This is one of two side walls of a cradle that holds a steering motor and its reducer. It ties a base block, an upright face plate and a spacer bar together.

Positions are along the motor's axis and above the base's top face, from the point below the face plate's fixing:

- The base's seat runs from 23 mm ahead to 26 mm behind. Two M4 screws come up through it, 17 mm ahead and 1 mm behind, on a line 4 mm out from the wall's inner face.
- The face plate has an M5 thread in its edge at 74 mm height.
- The spacer bar has an M5 thread in its end, 59 mm ahead at 74 mm height.
- The two walls' inner faces are 62 mm apart.
- Steering reaction is 30 N m about the motor's axis.
- Nothing may stand out behind the base.
- Forty a year.

All the fixings lie in one plane, so a flat plate does the job. I laser-cut it from 7.94 mm 6061-T6. That thickness leaves about 2 mm of metal on each side of the M4 threads tapped into its lower edge.

The plate is 80 mm long and 82 mm high, and its top leans 16 mm forward. The foot then ends flush with the rear of the base, while the top reaches the spacer bar 59 mm ahead. An upright plate on the same foot would not cover that hole. The lean leaves 9 mm from the hole's centre to the front edge.

If the two walls alone took the 30 N m, each would carry 30,000 / 70 = 430 N up or down, which is little for this section. The M5 holes are 5.5 mm, and the upper corners are rounded to 5 mm for hands.

CAD program (build123d, mm):

```python
"""Cheek, the cradle's side wall, drawn flat: x = s, rearward along the motor's axis; y = h, up from that axis.

The brief's datum, on the base's top face below the face plate's fixing, is at x = 193, y = -36.
"""

from build123d import *

THICK = 7.94
PITCH = {3: 0.5, 4: 0.7, 5: 0.8, 6: 1, 8: 1.25, 10: 1.5}
CLEAR = {3: 3.4, 4: 4.5, 5: 5.5, 6: 6.6, 8: 8.4}
TAP_DEPTH = 11  # of blind M4 and M5 threads
CRADLE_FLOOR = -36
BASE_REAR = 219
CHEEK_TOP, CHEEK_L, CHEEK_RAKE, CHEEK_R = 46, 80, 16, 5
CHEEK_FOOT_SCREWS = (176, 194)
TIE_S = 134
TIE_H = 38
FACE_S = 198
FACE_T = 10
FACE_MID = FACE_S - FACE_T / 2
NEAR = Rot(90, 0, 0)
UNDER = (Align.CENTER, Align.CENTER, Align.MAX)


def bore(d, depth):
    """A flat-bottomed hole down from each current location."""
    Cylinder(d / 2, depth, align=UNDER, mode=Mode.SUBTRACT)


def tapped(d, depth):
    """A blind thread, drilled three pitches deeper."""
    bore(d, depth)
    bore(d - PITCH[d], depth + 3 * PITCH[d])


with BuildPart() as cheek:
    with BuildSketch() as profile:
        Polygon((BASE_REAR - CHEEK_L, CRADLE_FLOOR), (BASE_REAR, CRADLE_FLOOR), (BASE_REAR - CHEEK_RAKE, CHEEK_TOP), (BASE_REAR - CHEEK_RAKE - CHEEK_L, CHEEK_TOP), align=None)
        fillet(profile.vertices().group_by(Axis.Y)[-1], CHEEK_R)
        with Locations((TIE_S, TIE_H), (FACE_MID, TIE_H)):
            Circle(CLEAR[5] / 2, mode=Mode.SUBTRACT)
    extrude(amount=THICK)
    with Locations(*[Pos(s, CRADLE_FLOOR, THICK / 2) * NEAR for s in CHEEK_FOOT_SCREWS]):
        tapped(4, TAP_DEPTH)

result = cheek.part
```
